- Supports a touchscreen from behind, so that a finger's push of 10 N doesn't load its taped rim.
- Datum: midway between the two front bosses, on their lower faces.
- Front bosses at x = ±40. Rear bosses at x = ±40, 89 mm further back and 27.8 mm higher. All four faces are level, point down and take 2.9 tapping screws.
- The screen's back is flat, 126 wide, and slopes up to the rear at 20°. Its plane is level with the front bosses 4.5 mm behind the datum, and with the rear ones 81 mm behind it.
- A socket, 16 × 8 mm, projects 5 mm from the middle of the screen's back, 45 mm behind the datum. Its plug and lead need space for fingers.
- The screen may give 0.5 mm at most.
- Indoors, dry, inside a housing; 3,000 a year.

Two level pairs of bosses with a 20° slope between them suggest one strip with two bends. At 3,000 a year a laser-cut and folded strip needs no press tool. It is galvanised steel, 1 mm thick and 92 wide. The bends lie where the plane of the screen's back meets the height of each pair, so the middle bears flat on the screen and the ends bear on the bosses.

An opening of 64 × 44 mm, centred on the socket, lets plug and fingers through. It leaves 14 mm of strip on either side, and these carry the push over the 94 mm of strip between the bosses: 10 × 94 / 4 = 235 N mm on 2 × 14 × 1² / 6 = 4.7 mm³, or 50 MPa. The middle gives about 0.3 mm. Corners of 5 mm radius keep the stress even.

Four 3.4 mm holes leave the tapping screws some play.

CAD program (OpenSCAD, mm):

```openscad
// Screen bracket, drawn where it sits in the product: the brief's datum lies at [0, -98, 44.8], y points to the rear and z up.

$fn = 96;

WALL = 2.5;
CLEAR = 3.4;

DECK_Z = 89;
SLOPE = 20;
CONSOLE = [0, -59, 68.5];
WINDOW_V = 2.5;
SCREEN_T = 8;
BRACKET_T = 1;
BRACKET_BENDS = [-93.5, -17];
BRACKET_R = 1;  // inner radius of the bends
BRACKET_W = 92;
BRACKET_SCREWS = both([[40, -98], [40, -9]]);

function both(spots) = [for (p = spots, side = [-1, 1]) [side * p.x, p.y]];

// Height at y of the plane that lies depth under the housing's sloping face over the screen; CONSOLE is a point on that face.
function under_console(y, depth) =
    CONSOLE.z + (y - CONSOLE.y) * tan(SLOPE) - depth / cos(SLOPE);

BRACKET_Z = [for (y = BRACKET_BENDS) under_console(y, WALL + SCREEN_T)];

module bores(spots, d, z0, z1) {
    for (p = spots)
        translate([p.x, p.y, z0])
            cylinder(d = d, h = z1 - z0);
}

// Line at height side over the sheet's middle: up the slope at corner a, level again at b.
function fold_line(start, a, b, end, r, side, steps = 10) =
    let (setback = r * tan(SLOPE / 2))
    concat(
        [[start, a.y + side]],
        [for (i = [0:steps])
            let (w = SLOPE * i / steps)
            [a.x - setback, a.y + r] + (r - side) * [sin(w), -cos(w)]],
        [for (i = [steps:-1:0])
            let (w = SLOPE * i / steps)
            [b.x + setback, b.y - r] + (r + side) * [-sin(w), cos(w)]],
        [[end, b.y + side]]
    );

// Sheet whose middle runs through the corners a and b, bent to the inner radius r.
module folded(start, a, b, end, width, t, r) {
    lower = fold_line(start, a, b, end, r + t / 2, -t / 2);
    upper = fold_line(start, a, b, end, r + t / 2, t / 2);
    rotate([90, 0, 90])
        linear_extrude(width, center = true)
            polygon(concat(lower, [for (i = [len(upper) - 1:-1:0]) upper[i]]));
}

module rounded_rectangle(size, r) {
    offset(r = r)
        square([size.x - 2 * r, size.y - 2 * r], center = true);
}

module bracket() {
    y0 = BRACKET_BENDS[0];
    y1 = BRACKET_BENDS[1];
    z0 = BRACKET_Z[0] - BRACKET_T / 2;
    z1 = BRACKET_Z[1] - BRACKET_T / 2;
    shift = BRACKET_T / 2 * tan(SLOPE / 2);

    difference() {
        folded(y0 - 10, [y0 + shift, z0], [y1 + shift, z1], y1 + 13,
               BRACKET_W, BRACKET_T, BRACKET_R);
        bores(BRACKET_SCREWS, CLEAR, 0, DECK_Z);
        translate(CONSOLE)
            rotate([SLOPE, 0, 0])
                translate([0, WINDOW_V, -15])
                    linear_extrude(15)
                        rounded_rectangle([64, 44], 5);
    }
}

bracket();
```
